- Supports a sprung supply hose above a robot's elbow and holds the guide that the hose slides through.
- Datum: x forward from the elbow axis; heights from the top of the steel plate it stands on; sideways from the hose's line.
- Plate: under the hose from x = −150 to 206, reaching 56 mm to the outer side.
- Guide: foot 68 mm wide, 50 mm up, with two M6 threads at x = 362, 22 mm to each side. Its round body, 126 mm across, is centred 116 mm up.
- A similar ring moves with the hose behind it, from x = −84 to 116.
- The hose's return loop reaches back to x = −250; the carrier must run on beneath it.
- Loads at the guide: 190 N along x, and 3 kg of hose at up to 3 g.
- Light, painted, no sharp edges near hoses.
- 1,000 a year.

The guide sits 156 mm beyond the end of the plate, so this part is a cantilever. As a flat strip, 100 mm of 4.76 mm sheet would have a second moment of area of only 900 mm⁴. Folding both edges down into a channel 50 mm high raises it to about 210,000, for less than twice the weight.

The same folds do a second job. Their legs stand on the plate and put the top face 50 mm up, where the guide's foot needs it and 3 mm under the sliding ring. The channel is 100 mm wide, which takes the foot between its bends and leaves 6 mm of plate outside for a weld.

It runs from x = −352 to 376, past the return loop. Behind x = −192 the legs taper to 18 mm below the bend, since little load is left there.

Laser-cut S235 with a 6 mm inside bend radius makes it in one piece. The die for this sheet and radius is about 40 mm wide and needs a leg about 28 mm high over the outside. That sets the end of the taper: 18 mm below the bend makes the legs 29 mm high there, where 6 mm would leave 17, too low to bend cleanly. The only holes are two of 6.6 mm for the guide. The cut edges of the outline are broken by 0.3 mm to spare the hoses.

The model, in CadQuery:

```python
"""Dress carrier. x runs forward from the elbow axis; the hose's line lies at y = 120, with the outer side toward +y, and the top of the plate at z = 114.94."""

import cadquery as cq

EDGE_BREAK = 0.3  # on the cut edges that a hand meets, where the piece is too long to be tumbled
CLEARANCE = {6: 6.6}

POST_TOP = 107
DRESS_T, DRESS_BEND, DRESS_PLATE_T, DRESS_Y = 4.76, 6, 7.94, 120
CARRIER_HALF, CARRIER_TOP, PLATE_TOP = 50, 165, POST_TOP + DRESS_PLATE_T
CARRIER_FRONT, TAPER_X, CARRIER_TAIL = 376, -192, -352
TAIL_LEG = 18  # what the taper leaves below the bend: a shorter leg would slip into the bending die
GUIDE_X = 362
CARRIER_L = CARRIER_FRONT - CARRIER_TAIL

# The side outline over the full width, with the legs' corners and the outside of the bends rounded
carrier = (
    cq.Workplane("XZ", origin=(0, DRESS_Y, 0))
    .polyline([
        (CARRIER_TAIL, CARRIER_TOP),
        (CARRIER_TAIL, CARRIER_TOP - DRESS_T - DRESS_BEND - TAIL_LEG),
        (TAPER_X, PLATE_TOP),
        (CARRIER_FRONT, PLATE_TOP),
        (CARRIER_FRONT, CARRIER_TOP),
    ])
    .close()
    .extrude(CARRIER_HALF, both=True)
    .faces("<Z").edges("<X").fillet(20)
    .faces("<Z").edges(">X").fillet(5)
    .edges("|X and >Z").fillet(DRESS_BEND + DRESS_T)
)

# The channel between the legs
channel = (
    cq.Workplane("XY", origin=(CARRIER_TAIL, DRESS_Y, PLATE_TOP))
    .box(CARRIER_L, 2 * (CARRIER_HALF - DRESS_T), CARRIER_TOP - DRESS_T - PLATE_TOP, centered=(False, True, False))
    .edges("|X and >Z").fillet(DRESS_BEND)
)
carrier = carrier.cut(channel)

# Break the cut edges: all but the full-length bend lines and the corners across the sheet's thickness
carrier = (
    carrier.edges()
    .filter(lambda e: e.Length() < CARRIER_L - 1 and abs(e.Length() - DRESS_T) > 0.01)
    .chamfer(EDGE_BREAK)
)

# Guide screw holes stay square
result = (
    carrier.faces(">Z").workplane(origin=(0, DRESS_Y, CARRIER_TOP))
    .pushPoints([(GUIDE_X, y) for y in (-22, 22)])
    .hole(CLEARANCE[6])
)
```
